A toggle switch hangs in its panel by this piece, which also carries and stops the lever. Datum: its foot, z up; the lever swings in x. Sizes in mm.

- Outside: 15/32-32 UNS-2A thread after plating, 11.8 long, with a keyway 1.82 wide and 0.97 deep at −x.
- Below: a 0.6 steel sheet with a 9.9 hole. Two keys, 1.7 wide, point inward at ±x to 4.4 from the centre. The joint is permanent.
- Pivot pin along y at z 5.0: 2.0 diameter, 9.6 long, knurled to 2.14 over the last 1.6. It must stay clear of the thread.
- Lever: a 6.5 ball round the pin; above it a shank growing from 5.0 to 6.0. Stop it at 14.5° each way.
- A 5.2 plunger swings with the lever, from 2.2 below the pivot downward.
- Load: 100 N on the lever, 24.4 above the pivot.
- 200,000 a year.

The joint to the sheet is swaged, so the bar is C260 brass, which spreads without splitting; free-cutting brass may crack. The piece is turned, threaded and bored from both ends, then milled and nickel plated. Crests and flanks are cut 0.08 mm under basic size to allow for the plate.

The spigot has a 0.6 mm wall and is rolled out to 10.8 mm under the sheet. Its two slots take the keys.

Inside, a 6.7 mm waist surrounds the ball. The bore widens to 8.6 mm below for the plunger. Above, it flares from 7.7 to 9.0 mm, along the shank at 14.5°, so the stop acts near the mouth: 100 x 24.4 / 7.7 = 320 N. Behind the keyway only 0.5 mm of wall is left there, which needs a test.

The pin's hole, 2.05 mm, enters from one side and ends blind 4.5 mm past the axis, short of the thread.

The part in FreeCAD (millimetres):

```python
"""Bushing."""

import FreeCAD as App
import Part
from FreeCAD import Vector

SHEET = 0.6
THREAD_D = 11.91
BUSH_H = 11.8
BUSH_D = THREAD_D - 0.08  # crests and flanks lie this far under basic size, and are within class 2A when plated
KEYWAY_W, KEYWAY_DEPTH = 1.82, 0.97
BUSH_CHAMFER = 0.5
MOUTH_D, THROAT_D, THROAT_DEPTH = 9.0, 7.7, 2.4  # the flare lies along the lever's flank at full throw
WAIST_D, WAIST_H = 6.7, 2.4
SPIGOT_D, SPIGOT_BORE, SWAGE_D, SWAGE_BORE, SWAGE_H = 9.8, 8.6, 10.8, 9.1, 0.5
PIVOT_DEPTH = 6.8  # below the mouth
PIN_HOLE, PIN_HOLE_END = 2.05, 4.5  # the pin goes in from the back and ends blind in the front wall
SPIGOT_L = 1.5  # before it is swaged
swaged = True

r, pivot = BUSH_D / 2, BUSH_H - PIVOT_DEPTH
if swaged:
    tail = [(SPIGOT_BORE / 2, -SHEET), (SWAGE_BORE / 2, -SHEET - SWAGE_H), (SWAGE_D / 2, -SHEET - SWAGE_H), (SWAGE_D / 2, -SHEET),
            (SPIGOT_D / 2, -SHEET)]
else:
    tail = [(SPIGOT_BORE / 2, -SPIGOT_L), (SPIGOT_D / 2, -SPIGOT_L)]
profile = [*tail, (SPIGOT_D / 2, 0), (r - BUSH_CHAMFER, 0), (r, BUSH_CHAMFER), (r, BUSH_H - BUSH_CHAMFER),
           (r - BUSH_CHAMFER, BUSH_H), (MOUTH_D / 2, BUSH_H), (THROAT_D / 2, BUSH_H - THROAT_DEPTH),
           (WAIST_D / 2, pivot + WAIST_H / 2), (WAIST_D / 2, pivot - WAIST_H / 2), (SPIGOT_BORE / 2, 0)]
points = [Vector(x, 0, z) for x, z in profile]
bushing = Part.Face(Part.makePolygon(points + points[:1])).revolve(Vector(0, 0, 0), Vector(0, 0, 1), 360)
# slots for the steel sheet's keys
bushing = bushing.cut(Part.makeBox(THREAD_D, KEYWAY_W, SPIGOT_L, Vector(-THREAD_D / 2, -KEYWAY_W / 2, -SPIGOT_L)))
bushing = bushing.cut(
    Part.makeBox(2 * KEYWAY_DEPTH, KEYWAY_W, BUSH_H, Vector(-THREAD_D / 2 - KEYWAY_DEPTH, -KEYWAY_W / 2, 0))
)
bushing = bushing.cut(
    Part.makeCylinder(PIN_HOLE / 2, THREAD_D, Vector(0, -PIN_HOLE_END, pivot), Vector(0, 1, 0))
)

result = bushing.removeSplitter()
Part.show(result)
```
